This is the shaft of a 5 kW traction motor: 23.9 N·m at 2,000 rpm, twice that to start, and 46 N·m from its brake. All positions run from the drive end. A pinion with a 16 mm shank, 20 mm long, enters there, with a 5 mm cross pin at 9 mm. An oil seal with a 28 mm lip sits at 15 to 22 mm, a 30 × 16 mm bearing starts at 29 mm, and the rotor, 40 mm in the bore with a 12 mm key, fills 66 to 152 mm. A 25 × 15 mm bearing starts at 161 mm. The brake's hub, bore 20 mm with a 6 mm key, spans 185 to 209 mm, and an encoder hub, bore 12 mm, ends at 257 mm, with its set screw at 254.5 mm. 200 a year.

Everything on the shaft slides on from one end or the other, so the diameters fall away from a 48 mm collar that locates the rotor. The piece is 257 mm long, turned from 42CrMo4, with the seats finished to size.

The bearing seats are 0.01 mm over nominal and the rotor seat 0.04 mm over, for press fits. The brake and encoder seats are 0.02 mm under, so those units come off in service. A closed keyseat, 12 × 50 mm, backs up the rotor's press fit; a 6 × 20 mm one drives the brake hub, which a circlip holds.

The drive end is bored 16 mm for the pinion and cross-drilled through both walls, so a worn pinion can be changed without a new shaft. A flat on the tail, 6 mm long, puts the encoder back at the same angle.

The part in FreeCAD (millimetres):

```python
"""Motor shaft, along Z. Its drive end lies at z = 56, so each z here is 56 more than the position from that end."""

import FreeCAD as App
import Part
from FreeCAD import Vector

PRESS = 0.04
SEAT = 0.01
SUN1_SHANK = 16
SUN1_SHANK_L = 20
CROSS_PIN_D = 5
CROSS_PIN_AT = 65
BELL_BACK = 286
STACK_FROM = 122
STACK_L = 86
ROTOR_BORE = 40
FRONT_BEARING, REAR_BEARING, MOTOR_SEAL = (30, 62, 16), (25, 52, 15), (28, 47, 7)  # 6206, 6205
FRONT_BEARING_AT = 85
REAR_BEARING_AT = 217
FRONT_BEARING_END, REAR_BEARING_END = FRONT_BEARING_AT + FRONT_BEARING[2], REAR_BEARING_AT + REAR_BEARING[2]
BRAKE_BORE = 20
BRAKE_HUB = (241, 265)
SHAFT_FRONT, SHAFT_TAIL, TAIL_D = 56, 313, 12
TAIL_FLAT, TAIL_FLAT_L = 5.5, 6  # for the encoder's set screw, so that it goes back on at the same angle
ROTOR_KEY, ROTOR_KEY_AT, BRAKE_KEY, BRAKE_KEY_AT = (12, 8, 50), STACK_FROM + STACK_L / 2, (6, 6, 20), sum(BRAKE_HUB) / 2  # DIN 6885
KEY_SUNK = {6: 3.5, 8: 4, 12: 5}
SHAFT_SECTION = [(SUN1_SHANK, SHAFT_FRONT, 0.5), (MOTOR_SEAL[0], SHAFT_FRONT, 1.5), (MOTOR_SEAL[0], FRONT_BEARING_AT), (FRONT_BEARING[0] + SEAT, FRONT_BEARING_AT, 0.5), (FRONT_BEARING[0] + SEAT, FRONT_BEARING_END),
                 (38, FRONT_BEARING_END), (38, STACK_FROM - 8), (48, STACK_FROM - 8, 0.5), (48, STACK_FROM), (ROTOR_BORE + PRESS, STACK_FROM), (ROTOR_BORE + PRESS, STACK_FROM + STACK_L, 1), (32, STACK_FROM + STACK_L),
                 (32, REAR_BEARING_AT), (REAR_BEARING[0] + SEAT, REAR_BEARING_AT), (REAR_BEARING[0] + SEAT, REAR_BEARING_END, 0.4), (24, REAR_BEARING_END), (24, BRAKE_HUB[0]), (BRAKE_BORE - 0.02, BRAKE_HUB[0]),
                 (BRAKE_BORE - 0.02, BRAKE_HUB[1]), (19, BRAKE_HUB[1]), (19, BRAKE_HUB[1] + 1.5), (BRAKE_BORE - 0.02, BRAKE_HUB[1] + 1.5), (BRAKE_BORE - 0.02, BELL_BACK - 2, 0.5), (TAIL_D - 0.02, BELL_BACK - 2),
                 (TAIL_D - 0.02, SHAFT_TAIL, 0.5), (0, SHAFT_TAIL), (0, SHAFT_FRONT + SUN1_SHANK_L + 3), (SUN1_SHANK, SHAFT_FRONT + SUN1_SHANK_L + 3)]


def chamfered(section):
    """The points, in the XZ plane, of a half section, whose corners are (diameter, z) or (diameter, z, chamfer)."""
    corners, points = [Vector(c[0] / 2, 0, c[1]) for c in section], []
    for k, corner in enumerate(corners):
        if len(section[k]) == 2:
            points.append(corner)
        else:
            points += [corner + (other - corner).normalize() * section[k][2] for other in (corners[k - 1], corners[(k + 1) % len(corners)])]
    return points


def half_section(section):
    points = chamfered(section)
    return Part.Face(Part.makePolygon(points + [points[0]]))


def keyseat(key, diameter, z):
    """The floor of a closed keyseat on +X."""
    x = diameter / 2 - KEY_SUNK[key[0]]
    r = key[0] / 2
    low, high = z - key[2] / 2 + r, z + key[2] / 2 - r
    outline = [
        Part.LineSegment(Vector(x, -r, low), Vector(x, -r, high)),
        Part.Arc(Vector(x, -r, high), Vector(x, 0, high + r), Vector(x, r, high)),
        Part.LineSegment(Vector(x, r, high), Vector(x, r, low)),
        Part.Arc(Vector(x, r, low), Vector(x, 0, low - r), Vector(x, -r, low)),
    ]
    return Part.Face(Part.Wire([curve.toShape() for curve in outline]))


shaft = half_section(SHAFT_SECTION).revolve(Vector(0, 0, 0), Vector(0, 0, 1), 360)
shaft = shaft.cut(keyseat(ROTOR_KEY, ROTOR_BORE, ROTOR_KEY_AT).extrude(Vector(ROTOR_KEY[1], 0, 0)))
shaft = shaft.cut(keyseat(BRAKE_KEY, BRAKE_BORE, BRAKE_KEY_AT).extrude(Vector(BRAKE_KEY[1], 0, 0)))
shaft = shaft.cut(Part.makeCylinder(CROSS_PIN_D / 2, 2 * SUN1_SHANK, Vector(-SUN1_SHANK, 0, CROSS_PIN_AT), Vector(1, 0, 0)))
shaft = shaft.cut(Part.makeBox(TAIL_D, TAIL_D, TAIL_FLAT_L, Vector(TAIL_FLAT, -TAIL_D / 2, SHAFT_TAIL - TAIL_FLAT_L)))

result = shaft.removeSplitter()
Part.show(result)
```
